This panel carries the padding of a bed's foot section, which is 1,510 mm wide and 435 mm long when finished, with 20 mm of foam and the cloth round its sides and free end. Distances are from the middle of the free end. Steel rails below take bolts at x = ±391.5 mm, y = 163 and 373; mattress retainers are bolted on at (±714, 128) and (±626, 41). A massage motor is screwed underneath at (±75, 248), and a cable clip at (41, 338). Hinges at y = 435 fill x = 350 to 390 on both sides, to 14 mm from their axis; the next section's padding needs 2.5 mm on this side of it. A sitter's 1,000 N may fall midway between supports 239 mm apart. 4,000 a year.

Plywood takes screws, staples and glue, and a CNC router cuts the outline and every hole in one set-up without a die. A 200 mm strip, 12 mm thick, under the sitter sees 1,000 N x 239 mm / 4 = 60 N m, or 12 MPa.

Foam and cloth leave 1,469 mm of width. In length the board runs from 20.7 mm to 431.8 mm, 411 mm in all. Two notches at the hinge end, 88 mm wide and 16 mm deep with 6 mm corners, stop 19 mm from the axis and so clear the hinges by 5 mm.

Eight 8 mm holes take M6 tee nuts: four over the rails and four for the retainers, the latter with their centres at least 20 mm from the edges. Three 3 mm pilot holes place the screws of the motor and the clip.

CAD program (CadQuery, mm):

```python
"""Foot board."""

import cadquery as cq

PILOT = 3
RAIL = (25, 25, 2, 4)
THICK = 6
DECK_W = 1510
FOOT_END = 12
KNEE = 447
THIGH = 790
HIP = 1247
HEAD_END = 2022
KNEE_GAP, THIGH_GAP, HIP_GAP = 2.5, 6, 10  # each side of a joint, as each section has its own cover
SECTIONS = {  # from, to, and the gap at each; None at the deck's ends
    "Foot": (FOOT_END, KNEE, None, KNEE_GAP), "Thigh": (KNEE, THIGH, KNEE_GAP, THIGH_GAP),
    "Seat": (THIGH, HIP, THIGH_GAP, HIP_GAP), "Head": (HIP, HEAD_END, HIP_GAP, None)}
BOARD_T = 12
SKIRT_T = 20
CLOTH = 1  # covers are drawn so thick throughout, but are cloth of 0.5, doubled at the hem
SKIN = CLOTH - 0.3  # a cover is drawn tight into its padding, and stands off it by so much
PADDED_W = DECK_W - 2 * SKIN
BOARD_W = PADDED_W - 2 * SKIRT_T
NOTCH_X = 351
NOTCH_W = 88
NOTCH_DEPTH = 16
NOTCH_R = 6
TEE_HOLE = 8
MOUNTS = [(s * x, y) for x, y in ((714, 128), (626, 41)) for s in (-1, 1)]  # on the foot section
BEAM_Y = (860, 1180)
SEAT_BOLT_X = 250
BUSH_WALL = 1
PIVOT_PLAY = 1  # each side, for the weldments' scatter
PIVOT_GAP = BUSH_WALL + PIVOT_PLAY  # between two plates that turn on each other
CHEEK_X = 332  # outer face
RAIL_X = CHEEK_X + PIVOT_GAP + THICK + RAIL[0] / 2
KNEE_X = RAIL_X + RAIL[0] / 2 + THICK
FOOT_RAIL_X = KNEE_X + PIVOT_GAP + THICK + RAIL[0] / 2
BOLT_Y = {"Back": (1307, 1520, 1870), "Thigh": (486, 730), "Foot": (175, 385)}
WALL = 2.5
UNIT_SCREWS = 150
UNIT_FLANGE = 3
CASE_AT, SUPPLY_AT, MASSAGE_Y = (110, 1092), (230, 937), {"Head": 1700, "Foot": 260}
CLIP_T = 1.2
CLIP_REACH = 11
CLIPS = {  # where each lead is clipped to the boards
    "mains": [(270, 1060)], "Back": [(45, 985)], "Leg": [(78, 960)],
    "Head": [(210, 1080), (210, 1285), (210, 1440), (30, 1600)], "Foot": [(110, 935), (110, 750), (110, 622), (110, 480), (30, 350)]}
SIDES = (-1, 1)


def span(name, free_end=0, joint=0):
    """The ends of a section's padding, drawn in by so much at the deck's end and at a joint."""
    start, end, *gaps = SECTIONS[name]
    first, last = (SKIN + (free_end if gap is None else gap + joint) for gap in gaps)
    return first, end - start - last


def joint_ends(name):
    return [y for y, gap in zip(span(name), SECTIONS[name][2:]) if gap]


def tee_places(name):
    start = SECTIONS[name][0]
    rail = "Back" if name == "Head" else name
    x, rows = (SEAT_BOLT_X, BEAM_Y) if name == "Seat" else (FOOT_RAIL_X if name == "Foot" else RAIL_X, BOLT_Y[rail])
    return [(s * x, y - start) for y in rows for s in SIDES]


def clip_places(name):
    start, end, *_ = SECTIONS[name]
    return [(x, y - start) for places in CLIPS.values() for x, y in places if start < y < end]


def unit_pilots(name):
    """Screws under a board: x, y, and the thickness that each clamps."""
    units = [(*CASE_AT, WALL), (*SUPPLY_AT, UNIT_FLANGE)] if name == "Seat" else [(0, MASSAGE_Y[name], UNIT_FLANGE)] if name in MASSAGE_Y else []
    return ([(x + s * UNIT_SCREWS / 2, y - SECTIONS[name][0], t) for x, y, t in units for s in SIDES]
            + [(x + CLIP_REACH, y, 2 * CLIP_T) for x, y in clip_places(name)])


name = "Foot"

first, last = span(name, SKIRT_T)
notches = (
    cq.Workplane("XY")
    .pushPoints([(s * NOTCH_X, y) for y in joint_ends(name) for s in SIDES])
    .rect(NOTCH_W, 2 * NOTCH_DEPTH)
    .extrude(BOARD_T)
    .edges("|Z")
    .fillet(NOTCH_R)
)
piece = (
    cq.Workplane("XY")
    .moveTo(0, (first + last) / 2)
    .rect(BOARD_W, last - first)
    .extrude(BOARD_T)
    .cut(notches)
    .pushPoints(tee_places(name) + (MOUNTS if name == "Foot" else []))
    .circle(TEE_HOLE / 2)
    .cutBlind(BOARD_T)
    .pushPoints([place[:2] for place in unit_pilots(name)])
    .circle(PILOT / 2)
    .cutBlind(BOARD_T)
)

result = piece
```
